At the rear of a servo motor, one piece carries a 17x40x12 mm bearing, a brake, an encoder and a connector box; its front joint, the datum, enters a 96 mm bore 6.5 mm deep in a 108 mm square body with M5 threads on a 105 mm circle at 26.5° and every 90°. The 80 mm brake seats at 21 mm, with three M4 screws at 30°, 150° and 270° and a 4 mm dowel at 330°, all on a 70 mm circle; the bearing starts at 22 mm, with a 2.5 mm spring behind it; the 50 mm encoder seats at 39 mm, with two M3 screws on a 70 mm circle at 0° and 180°; and a cover's 79.9 mm spigot enters at 56 mm, 6 mm deep, with four M4 screws on a 92 mm circle at 63° and every 90°. Angles count anticlockwise from the right, seen from behind. On top, 53 mm above the shaft, the box's 51x90 mm foot, from 4 to 55 mm, needs a sealed seat with separate ways for motor and encoder leads, and four M4 threads at 9.5 and 50.7 mm, 41 mm to either side; inside the box, at 30.5 mm, go two M4 earth screws, 35 mm to either side, and three M3 screws for the lead sockets, 3, 13.5 and 24 mm to the right; the bearing takes 210 N, the brake 8.1 Nm, and 1,500 are made yearly.

The bearing, brake and encoder share one cross wall, 18 mm thick, from the brake's seat at 21 mm to the encoder's at 39 mm. The piece is gravity die cast in A356 and turned from both ends.

The bearing bore is 40.01 mm, so the outer ring can slide against its spring, which rests on a 2.5 mm lip round a 32 mm hole. The brake's seat is 80.1 mm, and the dowel hole is 0.02 mm under size for a press fit. At 35 mm radius the brake's 8.1 Nm is only 231 N.

The pad on top is 91 to 93 mm wide, cast 1.5 mm high and milled flat for the gasket. An 18x30 mm window opens into the brake's room for the motor leads. A 15x11 mm window opens into the encoder's room, so the two sets of leads never share a way.

CAD program (FreeCAD, mm):

```python
"""Rear housing. Z runs rearward along the shaft from the front joint, the datum, and Y is up.

Names that end in _x, and the x of windows and screws on the pad, count from the motor's mounting face, 187 mm ahead of the datum.
"""

import FreeCAD as App
import Part
from FreeCAD import Vector
from math import cos, radians, sin, tan

frame = 108
front_length, housing_length, rear_length = 50, 137, 56
rear_x = front_length + housing_length
band = 59
hollow_r, hollow_draft = 24.5, 3
groove_count, groove_pitch, groove_width, groove_depth = 7, 5.3, 3.6, 4
groove_draft = 12
groove_root_r = 0.85
cast_edge_r = 1
lead_in = 0.5
sides = (0, 90, 180, 270)
clearance = {3: 3.4, 4: 4.5, 5: 5.5}
pitch = {3: 0.5, 4: 0.7, 5: 0.8, 6: 1}
counterbore = {4: 8, 5: 9}
drill_point = 140
joint_bore, bore_lead, bore_lead_length = 96, 0.5, 1.2  # the square body's bore, which takes this part's front spigot
spigot_play = 0.08
spigot_length = 6
room_d = 88
gland_depth = 1.6
gland_width = 2.6
gland_start = 1.6
body_screw_circle, body_screw_angle = 105, 26.5
body_screw_grip = 44
rear_taper, rear_fin_gap = 1, 0.5
pad_width, pad_height, pad_stock, pad_chamfer = 93, 53, 1.5, 0.8
room_x, brake_seat_x, brake_seat_play = 206, 208, 0.1
rear_bearing = (17, 24.4, 40, 12)  # 6203
rear_bearing_x, rear_bearing_play = 209, 0.01
wave_height = 2.5
wave_x = rear_bearing_x + rear_bearing[3]
wall_bore, encoder_x, encoder_room_d = 32, 226, 80
power_window = (205, 13.5, 18, 30)  # middle x and y, length, width
signal_window = (226.5, -11, 15, 11)
window_floor, window_r = 32, 4.5
small_thread, small_drill = 9, 12  # M4 holes
arm_thread, arm_drill = 8, 10  # M3 holes
earth_x, earth_y = 217.5, 35  # protective earth at +X, the box's bond at -X
cover_screw_circle = 92
cover_screw_angle = 63
box_x = 217.5
foot_screws = [(x, y) for x in (-21, 20.2) for y in (-41, 41)]  # from the box's middle, at box_x
brake_d = 80
guide_circle = 70
guide_angles = (30, 150, 270)
dowel_d = 4
dowel_press = 0.02
dowel_angle = 330
arm_circle = 70
arm_angles = (0, 180)
phase_joint, brake_joint, switch_joint = (13.5, 3, 4.2), (24, 2, 2.5), (3, 2, 2)
joint_screw_x = 217.5


def polar(r, angle):
    return r * cos(radians(angle)), r * sin(radians(angle))


def on_circle(d, angles):
    return [polar(d / 2, a) for a in angles]


def slope(angle):
    return tan(radians(angle))


body_screws = on_circle(body_screw_circle, [body_screw_angle + a for a in sides])
cover_screws = on_circle(cover_screw_circle, [cover_screw_angle + a for a in sides])
brake_guides = on_circle(guide_circle, guide_angles)
dowel_at = polar(guide_circle / 2, dowel_angle)
earth_screws = [(earth_x, side * earth_y) for side in (1, -1)]
joint_screws = [(joint_screw_x, y) for y, _, _ in (phase_joint, brake_joint, switch_joint)]
arm_screws = on_circle(arm_circle, arm_angles)
groove_offsets = [(k - groove_count // 2) * groove_pitch for k in range(groove_count)]


def outline(corners, z=0):
    """A closed wire at height z through corners (u, v) or (u, v, radius)."""
    count = len(corners)
    points = [Vector(c[0], c[1], z) for c in corners]
    bends = []
    for i, corner in enumerate(corners):
        p = points[i]
        if len(corner) == 2:
            bends.append((p, p, p))
            continue
        radius = corner[2]
        back = (points[i - 1] - p).normalize()
        ahead = (points[(i + 1) % count] - p).normalize()
        half = back.getAngle(ahead) / 2
        reach = radius / tan(half)
        inward = (back + ahead).normalize()
        bends.append((p + back * reach, p + inward * (radius / sin(half) - radius), p + ahead * reach))
    edges = []
    for i, (start, middle, end) in enumerate(bends):
        if len(corners[i]) == 3:
            edges.append(Part.Arc(start, middle, end).toShape())
        edges.append(Part.LineSegment(end, bends[(i + 1) % count][0]).toShape())
    return Part.Wire(edges)


def polygon_face(points):
    return Part.Face(Part.makePolygon(points + points[:1]))


def round_piece(corners):
    """A solid of revolution about Z, from corners (diameter, z), closed along the axis."""
    corners = [(0, corners[0][1]), *corners, (0, corners[-1][1])]
    profile = polygon_face([Vector(d / 2, 0, z) for d, z in corners])
    return profile.revolve(Vector(0, 0, 0), Vector(0, 0, 1), 360)


def tapped_hole(d, thread, drilled):
    """A blind tapped hole that goes down from the origin."""
    core = d - pitch[d]
    profile = polygon_face([Vector(across / 2, 0, z) for across, z in [
        (0, 0), (d, 0), (d, -thread), (core, -thread), (core, -drilled),
        (0, -drilled - core / 2 / slope(drill_point / 2))]])
    return profile.revolve(Vector(0, 0, 0), Vector(0, 0, 1), 360)


def spigot_profile(bore, face, way):
    """A spigot for that bore, with its O-ring groove and lead-in, from the joint face outward."""
    d, root = bore - spigot_play, bore - 2 * gland_depth
    steps = [(d, 0), (d, gland_start), (root, gland_start), (root, gland_start + gland_width), (d, gland_start + gland_width),
             (d, spigot_length - lead_in), (d - 2 * lead_in, spigot_length)]
    return [(across, face + way * z) for across, z in steps]


def cast_groove_section(width):
    """A cast groove in the side that faces +X."""
    floor, out = frame / 2 - groove_depth, frame / 2 + 2
    narrow, wide = (width / 2 + (x - frame / 2) * slope(groove_draft) for x in (floor, out))
    return Part.Face(outline([(floor, -narrow, groove_root_r), (out, -wide), (out, wide), (floor, narrow, groove_root_r)]))


def fin_end_section(across, z, gap, y):
    """What is taken off the cast fins where they stop short of a joint."""
    floor, out = across / 2 - groove_depth + 0.6, across / 2 + 1
    return polygon_face([Vector(u, y, v) for u, v in [
        (floor, z + 3), (floor, z - gap), (across / 2 - 0.8, z - gap - 0.4), (out, z - gap - 2), (out, z + 3)]])


def rear_section(z):
    """The square body with a hollow in each corner, between flat bands."""
    less = 2 * rear_taper * z / rear_length
    edge, half = (band - less) / 2, (frame - less) / 2
    corner = (edge + half * slope(hollow_draft)) / (1 + slope(hollow_draft))
    quarter = [(half, edge, cast_edge_r), (corner, corner, hollow_r), (edge, half, cast_edge_r)]
    corners = []
    for _ in sides:
        corners += quarter
        quarter = [(-v, u, radius) for u, v, radius in quarter]
    return outline(corners, z)


def pad_section(z):
    half = pad_width / 2 - rear_taper * z / rear_length
    top = pad_height + pad_stock
    return outline([(-half, 0), (half, 0), (half, top), (-half, top)], z)


def rear_skin():
    """The outside of the rear casting. The pad stands high, to be milled."""
    run = Vector(-rear_taper, 0, rear_length)
    groove = cast_groove_section(groove_width).translated(run * -1).extrude(run * 3)
    reach = groove_offsets[-1]
    fin_ends = fin_end_section(frame - 2 * rear_taper, rear_length, rear_fin_gap, -reach).extrude(Vector(0, 2 * reach, 0))
    body = Part.makeLoft([rear_section(z) for z in (0, rear_length)], True, True)
    raised = Part.makeLoft([pad_section(z) for z in (0, rear_length)], True, True)
    skin = body.fuse(raised).removeSplitter()
    for a in sides:
        if a != 90:
            grooves = [groove.translated(Vector(0, y, 0)).rotated(Vector(0, 0, 0), Vector(0, 0, 1), a) for y in groove_offsets]
            skin = skin.cut(grooves)
            skin = skin.cut(fin_ends.rotated(Vector(0, 0, 0), Vector(0, 0, 1), a))
    return skin


brake_room_profile = [(room_d + 2 * lead_in, -spigot_length), (room_d, bore_lead_length - spigot_length), (room_d, room_x - rear_x)]
rear_seat_d = rear_bearing[2] + rear_bearing_play
brake_seat_d = brake_d + brake_seat_play
rear_bore_profile = [(d, x - rear_x) for d, x in [
    (brake_seat_d + 2 * lead_in, room_x), (brake_seat_d, room_x + lead_in), (brake_seat_d, brake_seat_x), (rear_seat_d + 2 * lead_in, brake_seat_x),
    (rear_seat_d, brake_seat_x + lead_in), (rear_seat_d, wave_x + wave_height), (wall_bore, wave_x + wave_height)]]
encoder_room_profile = [(encoder_room_d + 2 * bore_lead, rear_length), (encoder_room_d, rear_length - bore_lead_length),
                        (encoder_room_d, encoder_x - rear_x), (wall_bore, encoder_x - rear_x)]

# its x counts from the motor's mounting face, its y runs along X
pad = App.Placement(Vector(0, pad_height, -rear_x), App.Rotation(Vector(0, 0, 1), Vector(1, 0, 0), Vector(0, 1, 0), "ZXY"))

housing = rear_skin()
housing = housing.cut(Part.makeBox(2 * frame, frame, rear_length + 20, Vector(-frame, pad_height, -10)))
chamfer = polygon_face([Vector(-pad_width, y, z) for y, z in [
    (pad_height, rear_length - pad_chamfer), (pad_height, rear_length), (pad_height - pad_chamfer, rear_length)]])
housing = housing.cut(chamfer.extrude(Vector(2 * pad_width, 0, 0)))
housing = housing.fuse(round_piece(spigot_profile(joint_bore, 0, -1))).removeSplitter()
housing = housing.cut(round_piece(brake_room_profile + rear_bore_profile + encoder_room_profile[::-1]))

# separate ways for the power leads and the encoder's pairs
for x, y, length, width in (power_window, signal_window):
    window = Part.Face(outline([(x + i * length / 2, y + j * width / 2, window_r) for i, j in ((-1, -1), (1, -1), (1, 1), (-1, 1))]))
    window = window.extrude(Vector(0, 0, window_floor - pad_height))
    housing = housing.cut(window.transformed(pad.toMatrix()))

m4_hole = tapped_hole(4, small_thread, small_drill)
m3_hole = tapped_hole(3, arm_thread, arm_drill)

holes = []
for x, y in earth_screws + [(box_x + x, y) for x, y in foot_screws]:
    holes.append(m4_hole.translated(Vector(x, y, 0)).transformed(pad.toMatrix()))
for x, y in joint_screws:
    holes.append(m3_hole.translated(Vector(x, y, 0)).transformed(pad.toMatrix()))
housing = housing.cut(holes)

for x, y in body_screws:
    through = Part.makeCylinder(clearance[5] / 2, rear_length + 2, Vector(x, y, -1))
    head = Part.makeCylinder(counterbore[5] / 2, rear_length - body_screw_grip, Vector(x, y, body_screw_grip))
    housing = housing.cut(through).cut(head)
housing = housing.cut([m4_hole.translated(Vector(x, y, rear_length)) for x, y in cover_screws])

holes = [Part.makeCylinder(clearance[4] / 2, rear_length, Vector(x, y, 0)) for x, y in brake_guides]
holes.append(Part.makeCylinder((dowel_d - dowel_press) / 2, rear_length, Vector(*dowel_at, 0)))
holes += [m3_hole.translated(Vector(x, y, encoder_x - rear_x)) for x, y in arm_screws]
housing = housing.cut(holes)

result = housing
Part.show(result)
```
